The electronics of an antenna head need a chassis inside its round drum. Positions are from the drum's axis, with x at 0 degrees.

- It is lowered through a mouth of 309.6 mm onto four lugs with M4 threads, 144 mm out at 45, 135, 225 and 322.5 degrees.
- Above: a round board on 8 mm standoffs, fixed 52 mm out at 45, 135, 225 and 315 degrees.
- Below: a shield box with M3 posts at x ±63, y ±38 mm.
- Eight cables come in at 22.5 degrees and every 45 degrees on. Each clip's M3 screw lies 118 mm out and 6 mm anticlockwise of its cable.
- An M8 panel socket at x 0, y -72 mm.
- Cables with 10 mm plugs pass through near x ±112, y ±10 mm.
- It carries under 1 kg on a truck, and earths the box.
- 60 a year.

Everything here fastens to one flat plane, so the chassis is a plain disc of 2 mm 5052. It conducts, and is soft enough for pressed-in nuts and standoffs. The outline is laser cut; the holes for those fittings are drilled.

At 300 mm across it passes the mouth with almost 5 mm to spare all round, and reaches 6 mm past the lugs' screws. The lug holes are 4.5 mm. As one lug is out of step, the disc fits in one position only, which keeps north where the board expects it.

The standoffs and the clips' nuts share one hole size, 4.2 mm. Clip screws can then be driven from above, with no loose nut below. The posts get 3.4 mm holes and the socket 8.2 mm.

Eight windows of 40 mm lie 105 mm out, midway between the incoming cables. The two on the x axis let the plugged cables through. The other six only take off about 40 g.

CAD program (CadQuery, mm):

```python
"""Deck."""

from math import cos, radians, sin
import cadquery as cq

ARMS = 8
THREADS = {3: (0.5, 2.5, 3.4), 4: (0.7, 3.3, 4.5), 5: (0.8, 4.2, 5.5), 6: (1, 5, 6.6), 8: (1.25, 6.8, 9), 20: (1.5, 18.5, 21), 30: (1.5, 28.5, 31)}
LUG_R = 144
LUG_ANGLES = (67.5, 157.5, 247.5, 345)
DECK_D, DECK_T, WINDOW_R, WINDOW_D = 300, 2, 105, 40
CLIP_R = 118
CLIP_SIDE = 6
STANDOFF_D = 4.2
COMBINER_HOLE_R = 52
POST_X = 63
POST_Y = 38
REFERENCE_AT, REFERENCE_HOLE = (0, -72), 8.2  # M8 socket to IEC 61076-2-104
ARM_STEP = 360 / ARMS


def polar(r, angle):
    return r * cos(radians(angle)), r * sin(radians(angle))


def circle_of(r, count, first=0):
    return [polar(r, first + 360 * k / count) for k in range(count)]


def corners(x, y):
    return [(x, y), (-x, y), (-x, -y), (x, -y)]


DECK_HOLES = [polar(LUG_R, angle - ARM_STEP / 2) for angle in LUG_ANGLES]
FEED_ANGLES = [ARM_STEP * (k - 0.5) for k in range(ARMS)]
CLIP_HOLES = [tuple(a + b for a, b in zip(polar(CLIP_R, angle), polar(CLIP_SIDE, angle + 90))) for angle in FEED_ANGLES]
COMBINER_HOLES = circle_of(COMBINER_HOLE_R, 4, 45)
POST_HOLES = corners(POST_X, POST_Y)

deck = cq.Workplane("XY").circle(DECK_D / 2).extrude(DECK_T)
for d, places in ((WINDOW_D, circle_of(WINDOW_R, ARMS)), (THREADS[4][2], DECK_HOLES), (THREADS[3][2], POST_HOLES), (STANDOFF_D, COMBINER_HOLES + CLIP_HOLES), (REFERENCE_HOLE, [REFERENCE_AT])):
    deck = deck.cut(cq.Workplane("XY").pushPoints(places).circle(d / 2).extrude(DECK_T))

result = deck
```
